Two members run across the underside of a drone's load tray and stop its thin plate from sagging under the battery packs. Design one.

- It lies against the underside of the 2 mm plate. Upright M4 screws from below pass through it and the plate into rails, 163 mm either side of its middle.
- Solid plugs, 11.7 mm in diameter and 20 mm long, fill its ends, so that the screws can't crush it.
- Packs at peak thrust press on it with 120 N at each of two points, 72 mm either side of the middle.
- Beyond 168 mm from the middle, a fitting's corner stands 6 mm to one side of its centre line and 2.6 mm below the plate.
- As light as practical; rain; -20 to 60 °C.
- 200 a year.

Stock 6061 tube, sawn and drilled, needs no tooling and suits the round plugs. A 12 mm bore gives them 0.3 mm of play.

The outside is limited by the fitting's corner: a 17 mm tube would touch it, while 16 mm passes by less than 0.1 mm. That leaves a 2 mm wall.

Bending is 120 × 91 = 10.9 N m. With a section modulus of 275 mm³ the stress is 40 MPa, and the middle sags about 0.9 mm. Both are acceptable under a tray.

The length is 346 mm, so each 4.5 mm screw hole lies 10 mm from an end, in the middle of its plug's length. The holes go through both walls at the supports, where there is almost no bending.

CAD program (CadQuery, mm):

```python
"""Cross tube."""

import cadquery as cq

CLEAR = {2: 2.4, 3: 3.4, 4: 4.5, 5: 5.5, 6: 6.6}
TRAY = (336, 186)
CROSS_D = 16
CROSS_WALL = 2
CROSS_L = 346
RAIL_W = 10
RAIL_X = (TRAY[0] - RAIL_W) / 2

tube = (
    cq.Workplane("YZ")
    .workplane(offset=-CROSS_L / 2)
    .circle(CROSS_D / 2)
    .circle(CROSS_D / 2 - CROSS_WALL)
    .extrude(CROSS_L)
    .copyWorkplane(cq.Workplane("XY", origin=(0, 0, CROSS_D)))
    .pushPoints([(RAIL_X, 0), (-RAIL_X, 0)])
    .hole(CLEAR[4])
)

result = tube
```
